Right half of a glider's wing, 3,000 a year. Datum: nose of the root on the aircraft's centre plane, at the underside. x aft, y outward along a 3.3° rise, z up, in mm. For the pod, the cowl and the locating tube, y is level.

- Carbon tubes at x 66, z 9: 12 across from y 14 to 654, then 10 across to 815.
- Left half: meets at y 0; a bent 10 mm aluminium tube joins both halves' 12 mm tubes and reaches y 130 in their bores; 6 mm locating tube at x 135, z 5, 40 deep.
- Pod: seat at z -5, back open from x -4 to 204, to be closed by this part. Screw sleeves at x 26 and 165, y 20, with 18 mm flanges seated at z 24.
- Motor cowl: keep clear inside y 33 behind x 204. Motor air enters through the deck.
- Winglet: at y 940, chord 151, thickness 17, nose at x 28. Its tab, from x 56 to 106 and up to z 8, reaches in to y 924.
- Aileron: 34 wide, y 300 to 940; servo 29 × 13 × 30, inboard of its rod at y 603; hinges at y 339, 528, 713 and 902.
- Satellite receiver: 25 × 25 × 9, at x 94, y 250, facing up.

Lift reaches 53 N, centred at y 436. Keep it light.

The tubes carry the bending from 53 N × 0.436 m = 23 N m. The body only has to hold its shape and pass the air load to them, so it is moulded in foam.

The section is flat underneath and about 11% thick, with a chord of 247 mm at the root. The flat side stays open in the mould. Tubes, servo and leads are laid in from below, and a 3 mm recess takes a glued cover.

Solid foam would be heavy, so eight bays are hollowed out under a 4 mm skin, with ribs 4.6 mm thick at the cover. Foam 4 mm wide stays on both sides of the tubes along their whole length. A 4 mm stringer halves the wide inner bays.

The root carries a deck that continues the pod's back. This half's share of a sunk ramp widens from 4 to 15 mm and leads air to the motor. The satellite receiver gets its own boss and a pocket open at the top. Slits near mid-thickness take the aileron's hinges.

The part in CadQuery (millimetres):

```python
"""Wing right. The brief's datum lies at x 290, y 0, z 157 here; y is level, and the wing rises from it by 3.3°."""

import math
import cadquery as cq

POD_ROWS = [
    (2, 82, 104, 11, 11, 11, 10, 10, 2.0),
    (7, 71, 117, 19, 19, 19, 21, 22, 2.1),
    (17, 58, 133, 27, 27, 27, 34, 37, 2.2),
    (35, 42, 151, 36, 36, 36, 46, 52, 2.3),
    (65, 25, 168, 45, 45, 45, 50, 57, 2.4),
    (105, 12, 179, 50, 50, 50, 50, 56, 2.4),
    (160, 5, 185, 52, 52, 52, 50, 55, 2.4),
    (230, 2, 187, 52, 52, 52, 50, 55, 2.4),
    (290, 0, 189, 52, 52, 52, 50, 55, 2.4),
    (350, 0, 194, 52, 52, 52, 50, 55, 2.4),
    (400, 0, 197, 50, 50, 51, 48, 52, 2.4),
    (450, 0, 199, 41, 41, 45, 40, 43, 2.3),
    (490, 0, 200, 28, 25, 33, 28, 32, 2.1),
    (520, 0, 200, 19, 10, 29, 19, 30, 2.0),
    (546, 1, 196, 16, 4, 26, 16, 26, 2.0),
    (600, 2, 196, 13, 3, 26, 14, 26, 2.0),
]
PANEL_WALL = 5
DECK_FRONT, DECK_REAR, SADDLE_Z, COWL_GAP = 286, 494, 152, 33
AIR_RAMP = [(440, 4, 199), (DECK_REAR, 15, 174)]  # x, half width and floor of the sunk inlet that feeds the motor
SEAM = 0.3  # play round pieces that come off
DRAFT, GATE_ROOM = 2, 0.6
WING_Z, DIHEDRAL, WINGLET_ROOT = 157, 3.3, 950
ROOT_NOSE, ROOT_CHORD, ROOT_THICK = 290, 247, 27
TIP_NOSE, TIP_CHORD, TIP_THICK = 318, 150, 17
WINGLET_CANT = 45
EDGE = 3.2  # thickness of all trailing edges
NOSE_RISE, NOSE_RUN = 0.27, 0.09
BACK = [(0.012, 0.46), (0.05, 0.68), (0.1, 0.82), (0.2, 0.97), (0.3, 1), (0.5, 0.9), (0.7, 0.63), (0.85, 0.34), (1, 0)]  # Clark Y
WINGLET_SEAM, WINGLET_TAB = 940, (346, 396, 16, 8)
AILERON_ROOT, AILERON_CHORD, AILERON_ROD, AILERON_HINGES = 300, 34, 603, (-265, -75, 110, 300)
COVER, COVER_ROOT, COVER_TIP, COVER_LEDGE, COVER_HEEL, COVER_KNEE, SKIN = 3, 55, 919, 3, 24, 308, 4
WING_BAYS = [(58, 178), (182, 306), (310, 434), (438, 562), (566, 606), (610, 710), (714, 808), (812, 916)]
SPAR_BED, STRINGER_T, STRINGER_X, LEAD_WAY, SERVO_BED_X = 4, 4, (424, 414), (11, 9), 386  # foam beside the spar; stringer; notch for the leads; foam round the servo
ROOT_BAYS = [(291, 303, 40), (329, 346, 40), (366, 418, 38), (432, 442, 34), (468, 489, 24)]  # x and half width
SPAR_X = 356
SPAR_D = 12
SPAR_ROOT = 14
SPAR_LENGTH = 640
STIFFENER_D = 10
STIFFENER_ROOT = 590
STIFFENER_LENGTH = 225
LOCATOR_X, LOCATOR_Z, LOCATOR_D, LOCATOR_LENGTH = 425, 162, 6, 80
WING_SCREW_X = (316, 455)
WING_SCREW_Y = 20
WASHER_Z = 181
WASHER_D = 18
WELL_D = 10.6
GPS_LEAD_HOLE = 11
SERVO_LENGTH, SERVO_THICK, SERVO_HEIGHT, SERVO_SHAFT, SERVO_NECK = 29, 13, 24, 7, 6
SERVO_LUGS, SERVO_LUG_AT, SERVO_LUG_T = 40, 11, 2
LINK = 45
CRANK = 5.5
AILERON_PIN_Z = 4.5
HINGE_GAP = 1.5
LEAF = (12, 16, 1.2)
KNUCKLE_ROOM = 1.6
WING_EXTENSION_AT = (-62, -56, 6)
GPS = (25, 25, 9)
GPS_AT = (384, 250, 19)
FAR = 3000
sin, cos, tan = (lambda a, f=f: f(math.radians(a)) for f in (math.sin, math.cos, math.tan))
SPAR_Z = COVER + SPAR_D / 2
EDGE_SWEEP = math.degrees(math.atan2(ROOT_NOSE + ROOT_CHORD - TIP_NOSE - TIP_CHORD, WINGLET_ROOT))


def block(x0, x1, y0, y1, z0, z1):
    return cq.Solid.makeBox(x1 - x0, y1 - y0, z1 - z0, cq.Vector(x0, y0, z0))


def rod(d, start, end):
    way = cq.Vector(*end) - cq.Vector(*start)
    return cq.Solid.makeCylinder(d / 2, way.Length, cq.Vector(*start), way)


def prism(corners, way):
    outline = cq.Wire.makePolygon([cq.Vector(*c) for c in corners], close=True)
    return cq.Solid.extrudeLinear(outline, [], cq.Vector(*way))


def running(steps):
    """The running sum, from 0."""
    run = [0]
    for step in steps:
        run.append(run[-1] + step)
    return run


def count_up_to(run, s):
    return sum(r <= s for r in run)


def even(rows, count=40):
    """Rows at even steps, on curves that pass through the given ones without overshoot."""
    pairs = list(zip(rows, rows[1:]))
    steps = [math.hypot(b[0] - a[0], max(abs(v - u) for u, v in zip(a[1:6], b[1:6]))) for a, b in pairs]
    rates = [[(v - u) / h for u, v in zip(a, b)] for (a, b), h in zip(pairs, steps)]
    slopes = [rates[0], *([2 * p * q / (p + q) if p * q > 0 else 0 for p, q in zip(a, b)] for a, b in zip(rates, rates[1:])), rates[-1]]
    run, out = running(steps), []
    for i in range(count):
        s = i * run[-1] / (count - 1)
        k = min(count_up_to(run, s), len(steps)) - 1
        t, h = (s - run[k]) / steps[k], steps[k]
        out.append([(1 + 2 * t) * (1 - t) ** 2 * a + t * (1 - t) ** 2 * h * p + t * t * (3 - 2 * t) * b + t * t * (t - 1) * h * q
                    for a, b, p, q in zip(rows[k], rows[k + 1], slopes[k], slopes[k + 1])])
    return out


def pod_section(x, keel, crown, belly, waist, back, belly_h, back_h, n, spans=24):
    """The right half of a section: round belly, sides that draw in to the waist, round back."""
    low, high = keel + belly_h, crown - back_h
    quarter = [(sin(a) ** (2 / n), max(cos(a), 0) ** (2 / n)) for a in range(91)]
    swell = lambda rise, h: cos(90 * min(rise / min(1.9 * h, high - low), 1)) ** 2
    side = [low + (high - low) * k / 60 for k in range(1, 60)]
    fine = [*(cq.Vector(x, belly * u, low - belly_h * v) for u, v in quarter),
            *(cq.Vector(x, waist + (belly - waist) * swell(z - low, belly_h) + (back - waist) * swell(high - z, back_h), z) for z in side),
            *(cq.Vector(x, back * u, high + back_h * v) for u, v in quarter[::-1])]
    run = running([(b - a).Length for a, b in zip(fine, fine[1:])])
    points = [fine[0]]
    for k in range(1, spans):
        s = run[-1] * k / spans
        i = count_up_to(run, s) - 1
        points.append(fine[i] + (fine[i + 1] - fine[i]) * ((s - run[i]) / (run[i + 1] - run[i])))
    points.append(fine[-1])
    ways = [cq.Vector(0, way, tan(1)) * (run[-1] / spans) for way in (1, -1)]
    return cq.Wire.assembleEdges([
        cq.Edge.makeSpline(points, tangents=ways, parameters=[float(k) for k in range(spans + 1)], scale=False),
        cq.Edge.makeLine(fine[-1], fine[0]),
    ])


def nose_x(span):
    return ROOT_NOSE + (TIP_NOSE - ROOT_NOSE) * span / WINGLET_ROOT


def chord(span):
    return ROOT_CHORD + (TIP_CHORD - ROOT_CHORD) * span / WINGLET_ROOT


def wing_stations():
    """Root and tip: where the section's nose stands on the underside, its lean, chord, thickness and trailing edge."""
    tip_y, tip_z = WINGLET_ROOT * cos(DIHEDRAL), WING_Z + WINGLET_ROOT * sin(DIHEDRAL)
    mitre = cos((WINGLET_CANT - DIHEDRAL) / 2)
    return [(cq.Location((ROOT_NOSE, 0, WING_Z)), ROOT_CHORD, ROOT_THICK, EDGE),
            (cq.Location((TIP_NOSE, tip_y, tip_z), (1, 0, 0), (WINGLET_CANT + DIHEDRAL) / 2), TIP_CHORD, TIP_THICK / mitre, EDGE / mitre)]


def aerofoil(place, length, thick, edge):
    rise = cq.Vector(0, 0, NOSE_RISE * thick)
    back = [cq.Vector(u * length, 0, v * (thick - 0.3 * edge) + u * edge) for u, v in BACK]
    flat, heel = cq.Vector(NOSE_RUN * length, 0, 0), cq.Vector(length, 0, 0)
    turns = [0.0, *(math.sqrt(u) for u, _ in BACK)]
    ways = [cq.Vector(0, 0, 1.6 * thick), (back[-1] - back[-2]) * (1.05 / (turns[-1] - turns[-2]))]
    return cq.Wire.assembleEdges([
        cq.Edge.makeSpline([rise, *back], tangents=ways, parameters=turns, scale=False),
        cq.Edge.makeLine(back[-1], heel),
        cq.Edge.makeLine(heel, flat),
        cq.Edge.makeBezier([flat, flat * 0.4, rise * 0.3, rise]),
    ]).moved(place)


def cover_outline(inset=0, spans=(COVER_ROOT, COVER_KNEE, COVER_TIP)):
    """Its rear edge keeps clear of the aileron's hinges, and runs further aft inboard of them."""
    heel = lambda s: COVER_HEEL + (AILERON_CHORD + LEAF[0] + 4 - COVER_HEEL) * min(1, (s - COVER_ROOT) / (COVER_KNEE - COVER_ROOT))
    front = [(nose_x(s) + (NOSE_RUN + 0.01) * chord(s) + inset, s) for s in spans]
    rear = [(nose_x(s) + chord(s) - heel(s) - inset, s) for s in spans]
    return [front[0], *rear, front[-1]]


def channel(d, x, z, y0, y1, way=-1):
    """A groove along y with a round floor for a tube, open below (or above)."""
    return [rod(d, (x, y0, z), (x, y1, z)), block(x - d / 2, x + d / 2, y0, y1, *sorted((z, z + way * 25)))]


def wall_along(x0, x1, y0, y1, thick):
    """A rib that stands along the span, with draft toward the wing's underside."""
    lean = ROOT_THICK * tan(1)
    return prism([(x0 + i * (thick / 2 + k * lean), y0, k * ROOT_THICK) for i, k in ((-1, 0), (1, 0), (1, 1), (-1, 1))], (x1 - x0, y1 - y0, 0))


def servo_pocket(top):
    front, back = SERVO_SHAFT - SERVO_LENGTH, SERVO_SHAFT
    lug, z = (SERVO_LUGS - SERVO_LENGTH) / 2, (-SERVO_THICK, top - SERVO_THICK / 2)
    return [
        block(front, back, -SERVO_NECK - SERVO_HEIGHT, -SERVO_NECK, *z),
        block(front - lug, back + lug, -SERVO_LUG_AT - 0.7 * SERVO_LUG_T, -SERVO_LUG_AT + 0.7 * SERVO_LUG_T, *z),
        block(-11, 11, -SERVO_NECK, 3, *z),
    ]


def leaf_seats():
    """Each leaf is buried in a slit at mid-thickness, and glued on both faces."""
    length, width, thick = LEAF
    return [block(-length, length, -width / 2, width / 2, -thick / 2, thick / 2),
            block(-KNUCKLE_ROOM, KNUCKLE_ROOM, -width / 2, width / 2, -15, 15)]


under = cq.Location((0, 0, WING_Z), (1, 0, 0), DIHEDRAL)
aileron = under * cq.Location((nose_x(AILERON_ROD) + chord(AILERON_ROD) - AILERON_CHORD, AILERON_ROD, 0), (0, 0, 1), EDGE_SWEEP)
output = aileron * cq.Location((-LINK, -CRANK / 2, SERVO_THICK / 2))
leaves = [aileron * cq.Location((0, y, AILERON_PIN_Z)) for y in AILERON_HINGES]
spar_end, stiffener_end, bed = SPAR_ROOT + SPAR_LENGTH, STIFFENER_ROOT + STIFFENER_LENGTH, SPAR_X + SPAR_D / 2 + SPAR_BED

# The right half of the pod's outer body, from which the wing's deck is cut
pod_skin = cq.Solid.makeLoft([pod_section(*row) for row in even(POD_ROWS)])
# The right wing with its aileron, as one body
wing_skin = cq.Solid.makeLoft([aerofoil(*station) for station in wing_stations()], True)

# the pod's back runs on over the wing's root
deck = pod_skin.intersect(block(DECK_FRONT + SEAM, DECK_REAR - SEAM, -1, 100, SADDLE_Z, 250))

root_bays = cq.Compound.makeCompound([block(x0, x1, -1, y, SADDLE_Z - PANEL_WALL - 1, 250) for x0, x1, y in ROOT_BAYS])
root_bays = root_bays.intersect(pod_skin.moved(cq.Location((0, -1, -PANEL_WALL))))
root_bays = root_bays.cut(prism([*((x, -2, z - SKIN) for x, _, z in AIR_RAMP), (DECK_REAR, -2, 250)], (0, 100, 0)))  # the floor of the air inlet

bays = cq.Compound.makeCompound([
    cq.Workplane("XY").polyline(cover_outline(COVER_LEDGE, spans)).close()
    .extrude(ROOT_THICK, taper=DRAFT + DIHEDRAL).solids().val().moved(under)
    for spans in WING_BAYS
])
# The spar is bedded in foam along its whole length; a stringer halves the fields behind it
walls = [
    wall_along(SPAR_X, SPAR_X, COVER_ROOT, spar_end + SPAR_BED, SPAR_D + 2 * SPAR_BED),
    wall_along(SPAR_X, SPAR_X, spar_end, stiffener_end + SPAR_BED, STIFFENER_D + 2 * SPAR_BED),
    wall_along(SPAR_X, SPAR_X + 20, stiffener_end, COVER_TIP, STRINGER_T),
    wall_along(*STRINGER_X, COVER_ROOT, WING_BAYS[4][0], STRINGER_T),
    block(SERVO_BED_X, FAR, WING_BAYS[3][1], WING_BAYS[5][0], -1, ROOT_THICK),
]
bays = bays.cut(*[wall.moved(under) for wall in walls]).clean()
bays = bays.intersect(wing_skin.moved(cq.Location((0, 0, -SKIN))))

ramp = cq.Solid.makeLoft([
    cq.Wire.makePolygon([cq.Vector(x, -y, z), cq.Vector(x, y, z), cq.Vector(x, y, z + 40), cq.Vector(x, -y, z + 40)], close=True)
    for x, y, z in AIR_RAMP
])

x0, x1, depth, height = WINGLET_TAB
winglet_zone = [b.moved(under) for b in (
    block(0, FAR, WINGLET_SEAM, FAR, -50, 200),
    block(x0, x1, WINGLET_SEAM - depth, WINGLET_SEAM + 1, -50, height))]
wing = wing_skin.cut(*winglet_zone, block(DECK_REAR - 2 * SEAM, FAR, -1, COWL_GAP, 0, 250)).clean()
wing = wing.cut(block(-HINGE_GAP / 2, 80, AILERON_ROOT - AILERON_ROD, FAR, -10, 30).moved(aileron)).clean()
wing = wing.fuse(deck).clean()

cover = cq.Workplane("XY", origin=(0, 0, -COVER)).polyline(cover_outline()).close().extrude(2 * COVER)
wing = wing.cut(cover.solids().val().moved(under)).clean()
wing = wing.cut(bays, root_bays).clean()
wing = wing.cut(ramp).clean()

spar = channel(SPAR_D, SPAR_X, SPAR_Z, -5, spar_end) + channel(STIFFENER_D, SPAR_X, SPAR_Z, STIFFENER_ROOT, stiffener_end)
lead = block(bed + 0.5, bed + LEAD_WAY[0], 20, WING_BAYS[3][0] + 5, -15, LEAD_WAY[1])
wing = wing.cut(*[s.moved(under) for s in (*spar, lead)]).clean()
wing = wing.cut(*channel(LOCATOR_D, LOCATOR_X, LOCATOR_Z, -1, LOCATOR_LENGTH / 2 + 1)).clean()

wing = wing.cut(
    *[b.moved(output) for b in servo_pocket(SERVO_THICK)],
    *[b.moved(leaf) for leaf in leaves for b in leaf_seats()],
).clean()
x, y, _ = WING_EXTENSION_AT
wing = wing.cut(block(x - 6, x + 6, y, -SERVO_HEIGHT, -5, SERVO_THICK - 3).moved(aileron)).clean()  # the servo's plug is drawn out through here

wing = wing.cut(*[rod(WASHER_D + 2 * GATE_ROOM, (x, WING_SCREW_Y, WASHER_Z), (x, WING_SCREW_Y, WASHER_Z + 30)) for x in WING_SCREW_X]).clean()
wing = wing.cut(*[rod(WELL_D + 0.2, (x, WING_SCREW_Y, WASHER_Z - 40), (x, WING_SCREW_Y, WASHER_Z + 40)) for x in WING_SCREW_X]).clean()

seat = under * cq.Location(GPS_AT) * cq.Location((0, 0, -GPS[2] / 2))
length, width = GPS[0] / 2, GPS[1] / 2
boss = block(-length - 2 * SKIN, length + 2 * SKIN, -width - SKIN, width + SKIN, -SKIN, ROOT_THICK - SKIN).moved(seat)
boss = boss.intersect(wing_skin.moved(cq.Location((0, 0, -SKIN / 2))))
wing = wing.fuse(boss).clean()
wing = wing.cut(block(-length, length, -width, width, 0, ROOT_THICK).moved(seat)).clean()
wing = wing.cut(rod(GPS_LEAD_HOLE, (0, 0, -1.5 * SKIN), (0, 0, 1.5 * SKIN)).moved(seat)).clean()

result = cq.Workplane(obj=wing)
```
